This is the fixed track of a ball linear guide on a machine tool, 34 mm wide and 29 mm high, on a bed land 280 mm long with four M8 holes at 80 mm pitch. Measured from its middle plane and the bed, four rows of 6.35 mm balls run 16.5 mm out, 19.5 and 29 mm up, pressing at 45 degrees into its head; ball retainers come within 12.5 mm of the middle plane from 10.6 to 19.1 mm up, and a side seal wipes a 45 degree flank through the point 14.5 out, 8 up. It carries 12 kN in any direction for 5,000 km and 40 kN downward in a crash, among chips and coolant; rubber seals slide on over its ends, screw heads must lie under flush caps 3.7 mm deep, and 60,000 are needed a year.

The section is constant, so I buy it as drawn C45 bar, saw it to 280 mm and drill it. The head is induction hardened for the balls, then ground and honed, while the foot stays tough.

The grooves have a radius of 3.3 mm, 0.52 of the ball, close enough to spread the load without much rubbing. The shoulders beside them slope at only 15 degrees, so each groove still reaches nearly 40 degrees past its contact line on that side. The waist is 24 mm wide, which clears the retainers by at least 0.3 mm a side, and flares at 45 degrees into the foot for the side seals.

Each screw hole is 9 mm with a counterbore 14 mm wide and 12 mm deep: 8 mm for the head, 3.7 mm for the cap. It leaves 5 mm of steel at the waist. A 0.5 mm chamfer round both ends leads the seals on.

The part in build123d (millimetres):

```python
"""Rail."""

from math import cos, radians, sin, tan
from build123d import *

RAIL_W, RAIL_H, WAIST_W, RAIL_TOP_W = 34, 29, 24, 25
FOOT_H, FOOT_CHAMFER, GROOVE_LEAD = 5.5, 0.7, 2
SHOULDER_ANGLE = 15  # leaves each groove wider than a ball's contact patch at the static rating
RAIL_LEAD = 0.5  # chamfer that leads the seals onto the rail's ends
RAIL_L, RAIL_PITCH, RAIL_HOLES = 280, 80, 4
RAIL_HOLE_D, RAIL_CBORE_D, RAIL_CBORE_DEEP = 9, 14, 12  # for M8 socket screws
BALL_D, GROOVE_R, CONTACT_ANGLE, PRELOAD = 6.35, 3.3, 45, 0.01  # the preload is set by the choice of ball grade
ROW_X, ROW_MID_Z, ROW_SPAN = 16.5, 24.25, 9.5
ROOT_R = 0.5  # in inside corners, against cracks
ROWS = [(side, level) for side in (1, -1) for level in (1, -1)]
RAIL_HOLE_Y = [(n - (RAIL_HOLES - 1) / 2) * RAIL_PITCH for n in range(RAIL_HOLES)]
GROOVE_OFFSET = GROOVE_R - BALL_D / 2 + PRELOAD / 2
FLARE_Z = FOOT_H + (RAIL_W - WAIST_W) / 2
BASE = (Align.CENTER, Align.CENTER, Align.MIN)


def row_point(side, level, distance=0, angle=0):
    """(x, z) at a distance from a loaded row's centre line, away from the rail's head."""
    return (side * (ROW_X + distance * cos(radians(angle))),
            ROW_MID_Z + level * (ROW_SPAN / 2 + distance * sin(radians(angle))))


RAIL_GROOVES = [row_point(*row, GROOVE_OFFSET, CONTACT_ANGLE) for row in ROWS]


def mirrored(half):
    """A whole outline from its right half."""
    return half + [(-x, z) for x, z in reversed(half)]


def rail_section(stock=0, root=True):
    """The rail's section, with grinding stock on foot, flanks, top and grooves, and a chamfer in the head's root."""
    w, waist, top = RAIL_W / 2 + stock, WAIST_W / 2, RAIL_TOP_W / 2
    neck, head = top + GROOVE_LEAD, RAIL_H - GROOVE_LEAD * tan(radians(SHOULDER_ANGLE))
    under, chin = 2 * ROW_MID_Z - head, 2 * ROW_MID_Z - RAIL_H
    corner = [(waist, chin - (top - waist)), (top, chin)] if root else [(waist, chin - (top - waist) * tan(radians(SHOULDER_ANGLE)))]
    with BuildSketch() as section:
        Polygon(*mirrored([(w - FOOT_CHAMFER - 2 * stock, -stock), (w, FOOT_CHAMFER + stock), (w, FOOT_H - stock),
                           (waist, FLARE_Z), *corner, (neck, under), (w, under),
                           (w, head), (neck, head), (top - stock / tan(radians(SHOULDER_ANGLE)), RAIL_H + stock)]), align=None)
        with Locations(*RAIL_GROOVES):
            Circle(GROOVE_R - stock, mode=Mode.SUBTRACT)
    return section.sketch


def counterbore(d, deep):
    """A milled seat, from z = 0 down."""
    with BuildPart() as seat:
        with Locations((0, 0, -deep)):
            Cylinder(d / 2, deep, align=BASE)
        fillet(seat.edges().sort_by(Axis.Z)[0], ROOT_R)
    return seat.part


with BuildPart() as rail:
    with BuildSketch(Plane.XZ):
        add(rail_section())
    extrude(amount=RAIL_L / 2, both=True)
    chamfer(rail.faces().filter_by(Axis.Y).edges(), RAIL_LEAD)
    with Locations((0, 0, RAIL_H)), Locations(*[(0, y) for y in RAIL_HOLE_Y]):
        Hole(RAIL_HOLE_D / 2)
        add(counterbore(RAIL_CBORE_D, RAIL_CBORE_DEEP), mode=Mode.SUBTRACT)

result = rail.part
```
